- Holds an optional headrest at the top of an upholstered chair back. The headrest's flat stem is 40 x 5 mm; it drops in from above and must be held over at least 35 mm.
- Heights are from the backrest's hinge axis, x from its middle.
- It lies in a groove in the back of a plywood board: 46 mm wide, 10 mm deep, open to the rear and the top, starting at height 379. Behind the groove's floor 8 mm of plywood remains. The board ends at 440 and the cushion at 445.
- Nothing may stand behind the board's rear face except a hand knob, M5, that clamps the stem, and what it screws into.
- Load: a resting head. No figure is set.
- Wiped with disinfectant. 500 a year.

The stem wants a flat pocket that fills the groove. Rectangular S235 tube, 45 x 10 mm with a 2 mm wall, leaves 41 x 6 mm inside: 0.5 mm of play on each side of the stem. It is sawn 60 mm long, from height 385 to 445, level with the cushion.

Two 4 mm holes in the front wall, at x = ±13 and height 400, take screws into the plywood. Opposite each, a 7.5 mm hole in the rear wall lets screw and driver through. The heads stay in the pocket and stop the stem 42 mm down.

The knob's 5.5 mm hole is at height 420, in the rear wall. Two millimetres are too thin for an M5 thread, so a nut is welded over it. Bare S235 would rust under disinfectant, so the socket is painted after welding, with the nut's thread masked.

The screws sit only 15 mm above the lower end. A backward push on the headrest therefore loads them on a short lever, and their pull-out is to be tested.

The model, in build123d:

```python
"""Headrest socket. y is the height above the hinge axis; z points forward, to the cushion, from the middle of the tube's thickness."""

from build123d import *

TUBE_R = 3
HEADREST_W, HEADREST_T, HEADREST_Z, HEADREST_SCREW_X = 45, 10, (385, 445), 13
HEADREST_SCREW_Z = 400
HEADREST_KNOB_Z = 420
ARM_WALL = 2
CLEAR = {3: 3.4, 4: 4.5, 5: 5.5, 6: 6.6, 8: 9}  # clearance holes, ISO 273
BASE = (Align.CENTER, Align.CENTER, Align.MIN)
Z = Vector(0, 0, 1)


def facing(point, axis):
    """A place at point whose z points along axis."""
    return Location(Plane(origin=point, z_dir=axis))


def bore(d, point, along, depth):
    """Cuts a round hole from point into the piece that is being built."""
    with Locations(facing(point, along)):
        Cylinder(d / 2, depth, align=BASE, mode=Mode.SUBTRACT)


def box_tube(size, wall, corner, start, end, plane=Plane.XY):
    with BuildSketch(plane.offset(start)) as section:
        RectangleRounded(*size, corner)
        RectangleRounded(size[0] - 2 * wall, size[1] - 2 * wall, corner - wall, mode=Mode.SUBTRACT)
    extrude(section.sketch, amount=end - start)


HEADREST_SCREWS = [(x, HEADREST_SCREW_Z) for x in (-HEADREST_SCREW_X, HEADREST_SCREW_X)]

with BuildPart() as socket:
    box_tube((HEADREST_W, HEADREST_T), ARM_WALL, TUBE_R, -HEADREST_Z[1], -HEADREST_Z[0], Plane.XZ)
    for x, y in HEADREST_SCREWS:
        bore(4, (x, y, 0), Z, HEADREST_T)
        bore(7.5, (x, y, 0), -Z, HEADREST_T)
    bore(CLEAR[5], (0, HEADREST_KNOB_Z, 0), -Z, HEADREST_T)

result = socket.part
```
